Please design the lower half of a hand-held keypad case. The upper half is done. Its rim is 94 x 149 mm with 6 mm corners and 2.5 mm walls, and lies 13 mm above the table when the case is put down.

Inside the upper half are four posts, 8.6 mm across, with 2.3 mm pilot holes 11 mm deep, at x ±40.5 and y ±55 from the middle. They end level with the rim and take 2.9 x 13 mm tapping screws with heads 5.5 mm across. Electronics hang down to 14 mm above the table.

The case is picked up, put down on a steel table and now and then dropped. The tapping screws must not scratch the table or show on top. We make 60 a year and cannot pay for a mould.

With no mould allowed, I print the tray in PA12 powder. It is tough enough for a drop and needs no supports, so posts and deep bores cost nothing extra.

The outline follows the upper half, 94 x 149 mm and 13 mm high, with walls and floor of 2.5 mm. The lower edge has a 2 mm chamfer, kinder to the hand and less easily chipped.

Four posts of 10 mm stand under those of the cover and meet them at the rim, so the screws clamp post on post and do not bend the floor. Each has a 3.4 mm hole and, from below, a 6 mm bore 9 mm deep. The screw's head sits well inside, off the table, and the 4 mm left above it lets the 13 mm screw bite 9 mm into the cover.

CAD program (build123d, mm):

```python
"""Pendant tray."""

from build123d import *

PENDANT_W = 94
PENDANT_L = 149
PENDANT_SPLIT = 13
PENDANT_WALL = 2.5
PENDANT_SCREWS = [(x, y) for x in (-40.5, 40.5) for y in (-55, 55)]
UP = (0, 0, 1)
DOWN = (0, 0, -1)
ON, UNDER = (Align.CENTER, Align.CENTER, Align.MIN), (Align.CENTER, Align.CENTER, Align.MAX)
CUT = Mode.SUBTRACT
CLEAR = {2: 2.4, 3: 3.4, 4: 4.5, 5: 5.5, 6: 6.6}


def at(point, way):
    """A place whose z axis points along way."""
    return Plane(point, z_dir=way).location


def level(points, z):
    return [(x, y, z) for x, y in points]


def block(xs, ys, zs, radius=0, about=Axis.Z, mode=Mode.ADD):
    """A block between limits, its edges along one axis rounded."""
    (x0, x1), (y0, y1), (z0, z1) = sorted(xs), sorted(ys), sorted(zs)
    solid = Solid.make_box(x1 - x0, y1 - y0, z1 - z0, Plane((x0, y0, z0)))
    add(solid.fillet(radius, solid.edges().filter_by(about)) if radius else solid, mode=mode)


def span(size, middle=0):
    return middle - size / 2, middle + size / 2


def drill(points, way, d, depth):
    """Holes into a face that looks along way."""
    with Locations(*[at(p, way) for p in points]):
        Cylinder(d / 2, depth, align=UNDER, mode=CUT)


def boss(points, way, d, height):
    with Locations(*[at(p, way) for p in points]):
        Cylinder(d / 2, height, align=ON)


def counterbore(points, way, d, sunk, through):
    drill(points, way, CLEAR[d], through)
    drill(points, way, {3: 6, 4: 8, 5: 9.5, 6: 11}[d], sunk)


def break_top(piece, size, axis=Axis.Z, end=-1):
    chamfer(piece.faces().filter_by(axis).sort_by(axis)[end].outer_wire().edges(), size)


with BuildPart() as p:
    block(span(PENDANT_W), span(PENDANT_L), (0, PENDANT_SPLIT), 6)
    break_top(p, 2, end=0)
    block(span(PENDANT_W - 2 * PENDANT_WALL), span(PENDANT_L - 2 * PENDANT_WALL), (PENDANT_WALL, PENDANT_SPLIT), 4, mode=CUT)
    boss(level(PENDANT_SCREWS, PENDANT_WALL), UP, 10, PENDANT_SPLIT - PENDANT_WALL)
    counterbore(level(PENDANT_SCREWS, 0), DOWN, 3, PENDANT_SPLIT - 4, PENDANT_SPLIT)

result = p.part
```
